A robot vacuum's wheel arm swings through 25° on this pin, which is put in from the inboard end of a moulded bracket. Positions are in mm from the bracket's inboard face, along the hinge.

- Bracket, inboard: solid bore 3.12 across from 0 to 5.7, and again from 17.7 to 22.5.
- Arm's barrel: reamed bore 3.10, from 22.9 to 47.3. It must turn freely.
- Bracket, outboard: bore 3.12 from 47.7 to about 58.
- Load: about 125 N across the pin at each end of the barrel, when the arm hits its stop.
- The pin must stay in place without a separate fastener, and not stand out of the inboard face.
- Damp floors, dust and hair; no oiling.
- 400,000 a year.

The bores leave room for a 3 mm pin, with 0.1 mm of play in the arm. Shear is 125 / 7.07 = 18 MPa, so strength is no issue and corrosion picks the material: 304 stainless, cropped from wire.

Only one end may grip. The first 5 mm are upset to 3.15 mm and knurled, and this length lies in the solid inboard bore. The crests stand proud of the 3.12 mm hole and bite into the plastic, so no clip or head is needed. The rest stays plain, passes every bore freely and lets the arm turn.

At 56 mm long, set 0.5 mm under the inboard face, the pin reaches 8.8 mm into the outboard bore. Both ends have a 0.3 mm chamfer, so the plain end finds its way through the arm. One heading blow forms the thick end and the points, which suits this quantity better than turning.

The model, in CadQuery:

```python
"""Hinge pin."""

import cadquery as cq

HINGE_D = 3
HINGE_L, HINGE_EDGE = 56, 0.3
HINGE_KNURL = (3.15, 5)  # across and long, as headed; its crests are rolled up to 3.35


def hinge_profile():
    """Radius and height from the knurled end to the plain one."""
    plain, knurl, length, edge = HINGE_D / 2, HINGE_KNURL[0] / 2, HINGE_KNURL[1], HINGE_EDGE
    return [(0, 0), (knurl - edge, 0), (knurl, edge), (knurl, length - edge), (plain, length), (plain, HINGE_L - edge), (plain - edge, HINGE_L), (0, HINGE_L)]


pin = cq.Workplane("XZ").polyline(hinge_profile()).close().revolve(360, (0, 0), (0, 1))

result = pin
```
